Job: hold one end of the left and right suspension arms' hinge pins, against the end face of a model truck's plastic gearbox. Sizes are from the axle's centre, y to the side and z up.

- The hinge pins are 3 mm thick, run lengthwise at (±26, −13) mm, and must keep their spacing.
- The gearbox has M3 screw holes at (±15.5, −19.5) mm.
- The chassis lies at z = −24.
- At some places a round snout, 16.5 mm across and centred on the axle's centre, comes through the same plane.
- The pins end 3 mm beyond the gearbox's face, and a cover outside stops them.
- A hard landing puts 250 N on one pin hole.
- Mud and water reach it.
- Each truck uses four in mirrored positions, 20,000 a year. One shape should serve all.

One plate across both pins fixes their 52 mm spacing by its own holes, whatever the plastic behind it does. I make it of 2 mm mild steel: 250 N on a 3.1 x 2 mm hole is 40 MPa, well below yield. The pin still passes through with 1 mm to spare for the cover.

The outline is symmetrical, so the same blank fits all four places. Its lower edge lies at z = −24, level with the gearbox's foot. In the middle the plate drops to a strap whose top is at z = −14.5. That clears the snout, whose underside is at −8.25, by 6 mm. Toward the sides it rises to −8 to surround the pin holes.

At least 2.9 mm of metal remains round every hole, and all corners are rounded, so the part can be blanked from strip in one tool. Tumbling takes off the burrs and zinc keeps rust away.

CAD program (CadQuery, mm):

```python
"""Pin mount, drawn flat: x is the brief's y, y is its z from the axle's centre, and the thickness runs along z."""

import cadquery as cq

BOX_R = 24  # from the axle's centre down to the chassis
CLEAR = 3.2
BOX_FOOT = (15.5, -19.5)
MOUNT_PLATE_T = 2
ARM_Y = 26
ARM_Z = -13
SIDES = (-1, 1)


def both_sides(half):
    """A whole outline from its half, mirrored in the first coordinate."""
    return half + [(-p[0], *p[1:]) for p in reversed(half) if p[0]]


PIN_MOUNT = both_sides([(20, -BOX_R, 3), (31, -17, 4), (31, -8, 4.5), (21, -8, 4), (14, -14.5, 5)])
PIN_MOUNT_HOLES = [(s * y, z, d) for s in SIDES for y, z, d in ((ARM_Y, ARM_Z, 3.1), (*BOX_FOOT, CLEAR))]
corners = PIN_MOUNT
holes = PIN_MOUNT_HOLES
thickness = MOUNT_PLATE_T

part = cq.Workplane("XY").polyline([p[:2] for p in corners]).close().extrude(thickness)
for x, y, r in corners:
    part = part.edges("|Z").edges(cq.selectors.NearestToPointSelector((x, y, thickness / 2))).fillet(r)

for x, y, d in holes:
    part = part.cut(cq.Workplane("XY").center(x, y).circle(d / 2).extrude(thickness))

result = part
```
